- Job: the left end of a wall rack. It carries a hook rail and a shelf and hangs the rack on the wall.
- Datum: the wall plane, and a level 270 mm below the rack's top. The rack may reach 30 mm below it.
- Rail: 20 mm thick, against the wall, from 42.5 to 157.5 mm up. Three 8 mm dowels stand 15 mm out of its end, 10 mm from the wall, at 68, 100 and 132 mm.
- Shelf: 12 mm thick, centred at 246 mm. Two 6 mm dowels stand out 11 mm, 38 and 110 mm from the wall.
- Front strip: its back is 148.5 mm from the wall, from 222 to 270 mm up. It runs 20 mm past the boards' ends.
- Hanger: a 45 x 14 x 2 mm keyhole plate, upright, centred at 226 mm and 0.5 mm clear of the wall. Its two 3.5 x 20 screws are 32 mm apart. The wall screw's 8 mm head reaches 4.5 mm out; it enters at 222 mm and rests at 232 mm.
- Worst loads: 168 N and 13.4 Nm from the rail; 212 N outward at the hanger.
- Indoors; 5,000 a year.

The strip's overhang sets the thickness at 20 mm. I use solid spruce with the grain upright, so the dowels enter side grain and the leg is strong along its length.

The dowel holes are 16 and 12 mm deep, which leaves 1 mm for glue. They are flat-bottomed: behind the 8 mm holes 4 mm of wood remains, and a drill's point would take 2.4 of that.

The rear edge gets a round-ended recess, 2.5 mm deep, for the plate. It leaves 2.75 mm of wood on each side. Under the plate a pocket, 7 mm deep from the edge, clears the screw head.

The foot reaches down to the datum, 232 mm below the wall screw. This long lever keeps the outward pull low. The front is straight behind the strip, then curves back through a cove and a belly to a notch, and one long round runs to the foot. A router cuts this outline, so the notch has a 2.5 mm radius.

The model, in CadQuery:

```python
"""Left bracket."""

from math import radians, tan
import cadquery as cq

HEIGHT = 270
BRACKET_T, BRACKET_D = 20, 148.5
NOSE, WAIST, NOTCH, KNEE = (BRACKET_D, 204), (108, 165), (77, 125), (80, 113)
COVE_R = 60
NOTCH_R = 2.5  # the cutter rounds the notch
RAIL_Z = 100
STRIP_H = 48
RAIL_T = 20
STRIP_Z = HEIGHT - STRIP_H / 2
SHELF_Z = STRIP_Z
RAIL_DOWEL_D = 8
RAIL_DOWELS = (-32, 0, 32)
SHELF_DOWEL_D = 6
SHELF_DOWELS = (38, 110)
RAIL_SOCKET = 16
SHELF_SOCKET = 12
RAIL_DOWEL_AT = [(-RAIL_T / 2, RAIL_Z + z) for z in RAIL_DOWELS]
SHELF_DOWEL_AT = [(-y, SHELF_Z) for y in SHELF_DOWELS]
SOCKETS = [(RAIL_DOWEL_D, RAIL_SOCKET, RAIL_DOWEL_AT), (SHELF_DOWEL_D, SHELF_SOCKET, SHELF_DOWEL_AT)]
HANGER_L, HANGER_W, HANGER_T, HANGER_Z = 45, 14, 2, 226
HANGER_SCREW_AT = (-16, 16)
HANGER_PILOT_D = 2.2
HANGER_PILOT = 21
RECESS_PLAY, HANGER_SUNK = 0.5, 0.5  # the hanger and its screws' heads stay clear of the wall
RECESS_DEPTH = HANGER_T + HANGER_SUNK
POCKET_W, POCKET_L, POCKET_DEPTH, POCKET_AT = 10, 20, 7, 1
PROFILE = cq.Plane(origin=(0, 0, 0), xDir=(0, -1, 0), normal=(-1, 0, 0))  # x out from the wall, y up
HANGER_SEAT = cq.Plane(origin=(0, 0, HANGER_Z), xDir=(0, 0, 1), normal=(0, 1, 0))  # a bracket's rear edge, x up


def blind_hole(d, depth):
    """A drilled hole toward -z, with the drill's point."""
    r = d / 2
    return (
        cq.Workplane("XZ")
        .polyline([(0, 0), (0, -depth - r / tan(radians(59))), (r, -depth), (r, 0)])
        .close()
        .revolve(360, (0, 0, 0), (0, 1, 0))
    )


def bracket_outline():
    """Straight nose, cove and belly down to the notch, then one long round to the foot."""
    dx, dy = KNEE[0] - NOTCH[0], KNEE[1] - NOTCH[1]
    knee_r = (dx**2 + dy**2) / (2 * dx)  # upright at the knee
    wire = (
        cq.Workplane("XY")
        .moveTo(0, 0)
        .lineTo(0, HEIGHT)
        .lineTo(BRACKET_D, HEIGHT)
        .lineTo(*NOSE)
        .radiusArc(WAIST, -COVE_R)
        .tangentArcPoint(NOTCH, relative=False)
        .radiusArc(KNEE, knee_r)
        .tangentArcPoint((0, 0), relative=False)
        .close()
        .val()
    )
    return (
        cq.Sketch()
        .face(wire)
        .vertices(cq.selectors.NearestToPointSelector((*NOTCH, 0)))
        .fillet(NOTCH_R)
        .reset()
    )


outline, pilot = bracket_outline(), blind_hole(HANGER_PILOT_D, HANGER_PILOT)
bracket = cq.Workplane(PROFILE).placeSketch(outline).extrude(BRACKET_T / 2, both=True)

# Flat-bottomed dowel holes in the inner face
inner_face = cq.Workplane("YZ", origin=(BRACKET_T / 2, 0, 0))
for d, depth, places in SOCKETS:
    bracket = bracket.copyWorkplane(inner_face).pushPoints(places).hole(d, depth)

# Recess for the keyhole plate, pocket for the wall screw's head, pilot holes
bracket = (
    bracket.copyWorkplane(cq.Workplane(HANGER_SEAT))
    .slot2D(HANGER_L + RECESS_PLAY, HANGER_W + RECESS_PLAY)
    .cutBlind(-RECESS_DEPTH)
    .copyWorkplane(cq.Workplane(HANGER_SEAT))
    .pushPoints([(POCKET_AT, 0)])
    .slot2D(POCKET_L, POCKET_W)
    .cutBlind(-POCKET_DEPTH)
)
for at in HANGER_SCREW_AT:
    bracket = bracket.cut(cq.Workplane(obj=pilot.val().moved(HANGER_SEAT.location * cq.Location((at, 0, 0)))))

result = bracket
```
